Needed: a pressure piece for the ends of leaf springs in a shaker's guide, 18,000 a year.
- The leaves are hard stainless strip, 0.8 mm thick and 30 mm high. Each end is held over a length of 15 mm, with its free part starting exactly at the clamp's edge.
- Two M5 screws, 16 mm apart in height and central in the 15 mm, press on the part with heads 8.5 mm across.
- The leaf bends 1.5 mm each way at up to 3,000 rpm. That puts about 0.14 N m on the clamp, and up to 70 N along the leaf. It must not creep or fret.
- At two places the part lies between leaf and carrier instead, so both faces must serve.
- Dry, inside a housing.

At 18,000 a year a flat piece with two holes belongs on a press: pierced at the first station, blanked at the second.

Mild steel 4 mm thick is five times as thick as the leaf. It spreads the pressure of two screw heads over the whole 15 × 30 mm, up to the edge where the leaf starts to bend. A thin washer would press only round the screws and leave the bending line undefined.

The holes are 5.1 mm, close on the M5 screws, so the edges line up without a jig. They are wider than the sheet is thick, and at least 4.4 mm of metal remains to every edge, which a punch needs. Corners have a 2 mm radius.

The part is symmetrical, so it fits either way round once both faces are deburred. The press leaves burrs at the holes and round the outline, and a burr would hold the strip off the leaf and let it fret. Zinc, plated on after deburring, protects it.

The part in FreeCAD (millimetres):

```python
"""Clamp strip."""

import FreeCAD as App
import Part
from FreeCAD import Vector

LEAF_H = 30
BAR = 15
STRIP_T = 4
CLAMP_PITCH = 16
CLAMP_HOLE = 5.1
CLAMP_R = 2

strip = Part.makeBox(BAR, LEAF_H, STRIP_T, Vector(-BAR / 2, -LEAF_H / 2, 0))
corners = [e for e in strip.Edges if e.BoundBox.ZLength > STRIP_T / 2]
strip = strip.makeFillet(CLAMP_R, corners)

holes = [
    Part.makeCylinder(CLAMP_HOLE / 2, STRIP_T + 2, Vector(0, y, -1))
    for y in (-CLAMP_PITCH / 2, CLAMP_PITCH / 2)
]

result = strip.cut(holes)
Part.show(result)
```
